This block sits on a chuck's rail and carries a steel wedge that slides up and down to meet a warped ring. Flux goes through the block into the wedge.

Heights are from the rail's top, lengths outward from the clamp screw's axis.
- Wedge: 50 mm wide, sliding on a 45° plane that falls outward and meets the rail's top at 78 mm. At mid-stroke its sliding face spans heights of 8 to 51 mm; it moves 5 mm each way along the slope.
- Guide key: centred on that plane at 17.9 mm height, 17.8 × 11.8 mm with R3.5 corners. Its top is 7.2 mm off the plane. An M4x16 countersunk screw holds it against 135 N, both off the slope and along it.
- T-nut: M8 thread from 4 to 16 mm below the rail's top, for an M8x30 screw.
- A 6 mm pin at 33 mm, driven in by 12 mm.

Similar blocks, 60 mm wide, flank it at 20°, 5 mm apart with the screw at 220 mm radius. Coolant and swarf. 600 a year.

The wedge's sliding face is also the magnetic joint, so it has to be flat and large. I mill the block from S235 and grind the slope. Blackening and a little oil protect it; a low-friction coat would spoil the grip that locks the wedge.

The slope runs from a 3 mm toe up to a ridge at 49 mm, so it backs nearly all of the wedge at mid-stroke. Inward of a 3 mm flat the roof drops to a 13 mm nose, and the clamp screw's bore opens there, clear of the wedge. Its seat is 14 mm up, which gives an M8x30 the nut's full thread.

The key sits in a pocket 18 × 12 mm and 2 mm deep. The pocket's walls take the push along the slope, so the M4 screw only holds the key down. Its hole goes 12 mm below the pocket, for 6.8 mm of screw.

In plan the block is 110 mm long and 60 mm wide, narrowing to 50 mm outward.

The part in build123d (millimetres):

```python
"""Extension base. x runs outward from the nose, with the clamp screw's axis at x = 35; z = 0 is the rail's top."""

from math import radians, sin
from build123d import *

M8_HOLE = 9
EXT_L, EXT_W, EXT_H = 110, 60, 54
EXT_END_W = 50
EXT_TAPER = 50
EXT_BLEND = 800
NOSE_H = 13
CLAMP_X, CLAMP_BORE = 35, 14
CLAMP_SEAT = 14
PIN_X = 68
PIN_D = 6
PIN_HOLE_DEPTH = 13
SLOPE, RIDGE_H, RIDGE_FLAT, TOE_H = 45, 49, 3, 3
HEEL_H = 8
RIDGE_X, HEEL_X = EXT_L - (RIDGE_H - TOE_H), EXT_L - (HEEL_H - TOE_H)
RISE = 3.5
UP = RISE / sin(radians(SLOPE))
ON_SLOPE = Rot(0, SLOPE, 0)  # x runs down the slope, z stands square on it
KEY_L = 18
KEY_NECK = 12
KEY_CORNER = 3.5
KEY_SUNK = 2
KEY_THREAD = 12
KEY_X = -UP - KEY_L / 2


def extension_plan():
    side = [(0, -EXT_W / 2), (EXT_TAPER, -EXT_W / 2), (EXT_L, -EXT_END_W / 2)]
    with BuildSketch() as plan:
        Polygon(*side, *[(x, -y) for x, y in reversed(side)], align=None)
        fillet(plan.vertices().group_by(Axis.X)[1], EXT_BLEND)
    return plan.sketch


def extension_block(*roof):
    """The block under a roof line, with its clamp screw's hole and its orientation pin's."""
    with BuildPart() as block:
        with BuildSketch(Plane.XZ):
            Polygon((0, 0), (EXT_L, 0), *roof, (0, NOSE_H), align=None)
        extrude(amount=EXT_W / 2, both=True)
        extrude(extension_plan(), EXT_H, mode=Mode.INTERSECT)
        with Locations((CLAMP_X, 0, EXT_H)):
            CounterBoreHole(M8_HOLE / 2, CLAMP_BORE / 2, EXT_H - CLAMP_SEAT)
        with Locations((PIN_X, 0)):
            Hole(PIN_D / 2, PIN_HOLE_DEPTH)
    return block.part


key_seat = Plane(Pos(HEEL_X, 0, HEEL_H) * ON_SLOPE * Pos(KEY_X, 0))
with BuildPart() as base:
    add(extension_block((EXT_L, TOE_H), (RIDGE_X, RIDGE_H), (RIDGE_X - RIDGE_FLAT, RIDGE_H)))
    with BuildSketch(key_seat):
        RectangleRounded(KEY_L, KEY_NECK, KEY_CORNER)
    extrude(amount=-KEY_SUNK, mode=Mode.SUBTRACT)
    with Locations(key_seat):
        Hole(4 / 2, KEY_SUNK + KEY_THREAD)

result = base.part
```
